One nut is to serve all five digits of a prosthetic hand, 750 pieces a year. It runs on a greased stainless screw, M4 x 0.7, and pulls the digit shut by lines on both sides. The screw must lock itself under load.

Take the screw's axis as datum. In a finger, the channel is 8.5 mm wide with a roof 3.4 above the axis. It offers 21.4 mm of length for 13 mm of travel. Its side walls end 6.5 from the axis and have guide slots 2.55 high. On each side a sheave, 5.6 across, 1.1 wide and bored 2.5, must turn between nut and wall. In the thumb, the channel has a floor too, also 3.4 from the axis, and the lines pull straight on the nut, 3.6 from the axis.

Nothing else keeps the nut from turning. It pulls up to 410 N in motion and holds 800 N at rest.

I mill it in one piece from phosphor bronze, which slides on stainless with grease and still has enough friction to lock a 0.7 mm lead. Lines and sheaves need a pin on each side. One cross pin can't do it, because the screw passes through the middle, so they are trunnions of the block itself.

The block is 6 long, 6 wide and 6.7 high. The width leaves 1.25 mm on each side for a 1.1 mm sheave. The height leaves 0.05 mm above and below in the thumb's channel, which keeps the nut from turning there. In a finger the trunnions do that: they are 2.46 thick in 2.55 slots and 12.6 across, just short of the walls' outer faces.

At 800 N each trunnion carries 400 N about 0.6 mm from the block: 240 N mm over 1.46 mm³ is 164 MPa. The screw enters from the rear. A lead-in at that end alone would serve, but the nut is otherwise the same both ways round and could be fitted with its plain end to the screw, so the thread has a lead-in of 0.3 mm at each end. The 5.4 mm between them hold more than seven turns of thread, about 25 MPa at that load.

The part in build123d (millimetres):

```python
"""Drive nut."""

from collections import namedtuple
from build123d import *

X = Vector(1, 0, 0)
Y = Vector(0, 1, 0)
LEAD_IN = 0.3
Bore = namedtuple("Bore", "at along d depth kind sink blind", defaults=("drill", 0, False))
PITCH = {1.6: 0.35, 2: 0.4, 2.5: 0.45, 3: 0.5, 4: 0.7, 10: 1}
TAP_RUNOUT, DRILL_POINT, REAM_STOCK, REAM_RUNOUT = 2.5, 0.3, 0.2, 0.6  # in pitches, in diameters, then mm
NUT_SIZE, TRUNNION_D, TRUNNION_SPAN = (6, 6, 6.7), 2.5, 12.6
SCREW_D = 4


def post(at, along, d, length, mode=Mode.ADD):
    with Locations(Plane(origin=at, z_dir=along)):
        Cylinder(d / 2, length, align=(Align.CENTER, Align.CENTER, Align.MIN), mode=mode)


def well(at, along, d, length):
    post(at, along, d, length, Mode.SUBTRACT)


def funnel(at, along, d, slope=0.5):
    with Locations(Plane(origin=at, z_dir=along)):
        Cone(d / 2, 0, d * slope, align=(Align.CENTER, Align.CENTER, Align.MIN), mode=Mode.SUBTRACT)


def drill(bores):
    for bore in bores:
        well(bore.at, bore.along, bore.d, bore.depth)
        if bore.blind:
            stock, runout = (PITCH[bore.d], TAP_RUNOUT * PITCH[bore.d]) if bore.kind == "tap" else (REAM_STOCK, REAM_RUNOUT) if bore.kind == "ream" else (0, 0)
            well(bore.at, bore.along, bore.d - stock, bore.depth + runout)
            funnel(Vector(bore.at) + bore.along * (bore.depth + runout), bore.along, bore.d - stock, DRILL_POINT)
        if bore.sink:
            funnel(bore.at, bore.along, bore.sink)


NUT_BORES = [Bore((NUT_SIZE[0] / 2, 0, 0), -X, SCREW_D, NUT_SIZE[0], "tap", SCREW_D + 2 * LEAD_IN),
             Bore((-NUT_SIZE[0] / 2, 0, 0), X, SCREW_D, LEAD_IN, "chamfer", SCREW_D + 2 * LEAD_IN)]  # a lead-in at each end, so that the nut fits either way round

with BuildPart() as nut:
    Box(*NUT_SIZE)
    post((0, -TRUNNION_SPAN / 2, 0), Y, TRUNNION_D - 0.04, TRUNNION_SPAN)
    drill(NUT_BORES)

result = nut.part
```
